A removable carrier holds the motor and pinion bearings of a robot's forearm-roll drive. Datum: pinion axis at (0, 0), housing joint face at z = 0, sizes in mm.

- Housing: M5 threads at (±33, −34) and (±38, 30); 4 mm pins at (±20, −40). Its gear chambers, 78 across at (0, 0) and 38 at (0, 51), must be closed.
- Motor: axis (0, 51), 58 square, face at z = 22, 40 pilot 3 long, four M4 on a 63 circle. Its 32 gear passes inward.
- Two 30202 taper bearings: outer rings 35 across, stack 28.5 long from z = 5.75. The shoulder's bore is 31.
- An M36 × 1.5 ring nut, 12 long, clamps them with 9 kN. A 37 × 7 cap closes the bore.
- Pinion thrust: 3 kN at peak.
- Old grease must drain. Splashes outside.
- 3,000 a year.

The carrier must keep two axes 51 mm apart and seal a grease chamber. I cast it in A356 in a metal mould, with 2° draft outside and 1.5° in the cored bores, and mill it from two sides. The motor pilot and the bearing bore are both cut from the outer side, in one setting, so their distance doesn't depend on re-clamping.

The joint flange is 10 mm thick and overlaps the 78 mm chamber all round; flange sealant closes the joint. The bearing boss rises to z = 55, where the cap ends 0.5 mm below its rim. The bearings' 35 mm rings go in through the nut's thread, so its core is opened to 35.05 mm.

The motor's edge lies only 22 mm from the pinion axis, so the boss is milled flat at 21.5. That leaves 3.5 mm of wall at the thread and 3 mm at the cap, the thinnest places.

Clamp and thrust together press the bearing shoulder, less the ring's chamfer, with 12,000 N / 175 mm² = 69 MPa. An O-ring recess lies under the motor's pilot, and a tapped M8 drain opens into the wheel chamber.

CAD program (CadQuery, mm):

```python
"""J4 cartridge: the carrier for the drive of J4, the forearm's roll.

The pinion axis stands at (120, -28) here, and the joint face at z = 112; the brief counts from these.
"""

import math
import cadquery as cq


def oblong(u0, u1, v0, v1, radius=0):
    return [(u0, v0, radius), (u1, v0, radius), (u1, v1, radius), (u0, v1, radius)]


def around(centre, width, height, radius=0):
    return oblong(centre[0] - width / 2, centre[0] + width / 2, centre[1] - height / 2, centre[1] + height / 2, radius)


def inset(corners, by):
    """The outline moved inward all round."""
    out = []
    for before, (u, v, r), after in zip(corners[-1:] + corners[:-1], corners, corners[1:] + corners[:1]):
        a, b = cq.Vector(u - before[0], v - before[1]).normalized(), cq.Vector(after[0] - u, after[1] - v).normalized()
        reach = by / (1 + a.dot(b))
        out.append((u - (a.y + b.y) * reach, v + (a.x + b.x) * reach, max(r - by * math.copysign(1, a.cross(b).z), 1)))
    return out


DRAFT = 2
LEAD_IN = 0.5
PITCH = {3: 0.5, 4: 0.7, 5: 0.8, 6: 1, 8: 1.25, 10: 1.5, 12: 1.75, 16: 2, 36: 1.5}
CLEAR = {3: 3.4, 4: 4.5, 5: 5.5, 6: 6.6, 8: 9, 10: 11, 16: 18}
SINK = {4: 8, 5: 10, 6: 11, 8: 15, 10: 18}
SEALED_MOTOR = dict(pilot=40, spigot=3, circle=63, screw=4, reach=35)  # J4's, which stands in the open
TAPER, CONE_WIDTH, CUP_WIDTH, CUP_SHOULDER = (15, 35, 11.75), 11, 10, 31  # 30202: C 18.5 kN, C0 14.6 kN
CONE_PROUD = TAPER[2] - CUP_WIDTH
SHORT_SPACER = 10
CUP_THREAD = 36
FACE_GLAND = 1.6

J4_MOTOR_GEAR = dict(teeth=30)
J4_WHEEL = dict(teeth=72, width=10, hub_length=7)
J4_HYPOID = dict(offset=28)
J4_PINION = (120, -J4_HYPOID["offset"])  # x, y of its axis
J4_MOTOR = (J4_PINION[0], J4_PINION[1] + (J4_MOTOR_GEAR["teeth"] + J4_WHEEL["teeth"]) / 2)
CARTRIDGE_SEAT, CARTRIDGE_FLANGE, J4_MOTOR_FACE, CARTRIDGE_TOP = 112, 122, 134, 167
J4_GEAR_LEVEL = J4_MOTOR_FACE - SEALED_MOTOR["reach"]
J4_MOTOR_GLAND = J4_MOTOR_FACE - SEALED_MOTOR["spigot"] - FACE_GLAND
J4_PINION_BEARING = J4_GEAR_LEVEL + J4_WHEEL["width"] + J4_WHEEL["hub_length"]
J4_NUT = J4_PINION_BEARING + 2 * CONE_WIDTH + SHORT_SPACER
SEALING_CAP, CAP_SEAT = (37, 7), CARTRIDGE_TOP - 7.5
CARTRIDGE_SCREWS, CARTRIDGE_DOWELS = [(87, -62), (153, -62), (82, 2), (158, 2)], [(100, -68), (140, -68)]
J4_DRAIN = [(153.5, -32)]


def corner_arcs(corners):
    """Start, middle and end of the arc at each corner."""
    arcs = []
    for before, (u, v, r), after in zip(corners[-1:] + corners[:-1], corners, corners[1:] + corners[:1]):
        tip = cq.Vector(u, v)
        a, b = (cq.Vector(*before[:2]) - tip).normalized(), (cq.Vector(*after[:2]) - tip).normalized()
        half = a.getAngle(b) / 2
        arcs.append((tip + a * (r / math.tan(half)), tip + (a + b).normalized() * (r / math.sin(half) - r), tip + b * (r / math.tan(half))))
    return arcs


def shape(corners, level):
    """The wire of an outline at a level."""
    arcs = corner_arcs(corners)
    last = arcs[-1][2]
    wire = cq.Workplane("XY", origin=(0, 0, level)).moveTo(last.x, last.y)
    for start, middle, end in arcs:
        wire = wire.lineTo(start.x, start.y).threePointArc((middle.x, middle.y), (end.x, end.y))
    return wire.close().val()


def lump(corners, start, end):
    """A drafted block that narrows from start to end."""
    narrowed = inset(corners, (end - start) * math.tan(math.radians(DRAFT)))
    return cq.Workplane(obj=cq.Solid.makeLoft([shape(corners, start), shape(narrowed, end)], True))


def spun(points, at=(0, 0)):
    """A solid turned about an upright axis from (radius, z) points."""
    return cq.Workplane("XZ", origin=(*at, 0)).polyline(points).close().revolve(360, (0, 0, 0), (0, 1, 0))


def tap_drill(d):
    return round(d - PITCH[d] + 0.01, 1)


# flange, motor block, web and pinion boss
flange = lump(
    [(75, -74, 22), (165, -74, 22), (165, 10, 20), (152, 22, 8), (152, 55, 6), (88, 55, 6), (88, 22, 8), (75, 10, 20)],
    CARTRIDGE_SEAT - 2, CARTRIDGE_FLANGE,
).faces(">Z").edges().fillet(2)
boss = (
    cq.Workplane("XY", origin=(*J4_PINION, CARTRIDGE_SEAT))
    .circle(49 / 2)
    .extrude(CARTRIDGE_TOP - CARTRIDGE_SEAT, taper=DRAFT)
)
cartridge = (
    flange
    .union(lump(around(J4_MOTOR, 62, 62, 6), CARTRIDGE_SEAT, J4_MOTOR_FACE + 2))
    .union(lump(oblong(105, 135, J4_PINION[1], 0, 2), CARTRIDGE_SEAT, J4_MOTOR_FACE - 2))
    .union(boss)
)

# joint face and motor face
joint_face = cq.Workplane("XY", origin=(120, -9.5, CARTRIDGE_SEAT - 2)).rect(96, 135).extrude(2)
motor_face = (
    cq.Workplane("XY", origin=(J4_MOTOR[0], J4_MOTOR[1] + 6.5, J4_MOTOR_FACE))
    .rect(80, 72)
    .extrude(CARTRIDGE_TOP + 2 - J4_MOTOR_FACE)
)
cartridge = cartridge.cut(joint_face).cut(motor_face)

# motor pilot and motor gear way
pilot = SEALED_MOTOR["pilot"] / 2
cartridge = cartridge.cut(spun([
    (0, J4_MOTOR_FACE),
    (pilot + LEAD_IN, J4_MOTOR_FACE),
    (pilot, J4_MOTOR_FACE - LEAD_IN),
    (pilot, J4_MOTOR_GLAND),
    (33 / 2, J4_MOTOR_GLAND),
    (33 / 2, CARTRIDGE_SEAT - 1),
    (0, CARTRIDGE_SEAT - 1),
], J4_MOTOR))

# cap seat, nut thread, bearing seat and hub way
cap = SEALING_CAP[0] / 2
thread_end = J4_NUT - CONE_PROUD + 0.2
shoulder = J4_PINION_BEARING + CONE_PROUD
cartridge = cartridge.cut(spun([
    (0, CARTRIDGE_TOP),
    (cap + LEAD_IN, CARTRIDGE_TOP),
    (cap, CARTRIDGE_TOP - LEAD_IN),
    (cap, CAP_SEAT),
    (CUP_THREAD / 2, CAP_SEAT),
    (CUP_THREAD / 2, thread_end),
    (TAPER[1] / 2, thread_end),
    (TAPER[1] / 2, shoulder),
    (CUP_SHOULDER / 2, shoulder),
    (CUP_SHOULDER / 2, CARTRIDGE_SEAT - 1),
    (0, CARTRIDGE_SEAT - 1),
], J4_PINION))

# motor screws
screw, core = SEALED_MOTOR["screw"] / 2, tap_drill(SEALED_MOTOR["screw"]) / 2
drill_depth = 10 + 3 * PITCH[SEALED_MOTOR["screw"]]
tapped = spun([
    (0, 0),
    (screw, 0),
    (screw, -10),
    (core, -10),
    (core, -drill_depth),
    (0, -drill_depth - core / math.tan(math.radians(140 / 2))),
]).val()
motor_screws = (
    cq.Workplane("XY", origin=(*J4_MOTOR, J4_MOTOR_FACE))
    .polarArray(SEALED_MOTOR["circle"] / 2, 45, 360, 4)
    .eachpoint(lambda loc: tapped.moved(loc), True)
)
cartridge = cartridge.cut(motor_screws)

# screws, drain plug and dowels
result = (
    cartridge
    .copyWorkplane(cq.Workplane("XY", origin=(0, 0, CARTRIDGE_FLANGE)))
    .pushPoints(CARTRIDGE_SCREWS)
    .cboreHole(CLEAR[5], SINK[5], 1)
    .pushPoints(J4_DRAIN)
    .cboreHole(8, 16, 1)
    .pushPoints(CARTRIDGE_DOWELS)
    .hole(4)
)
```
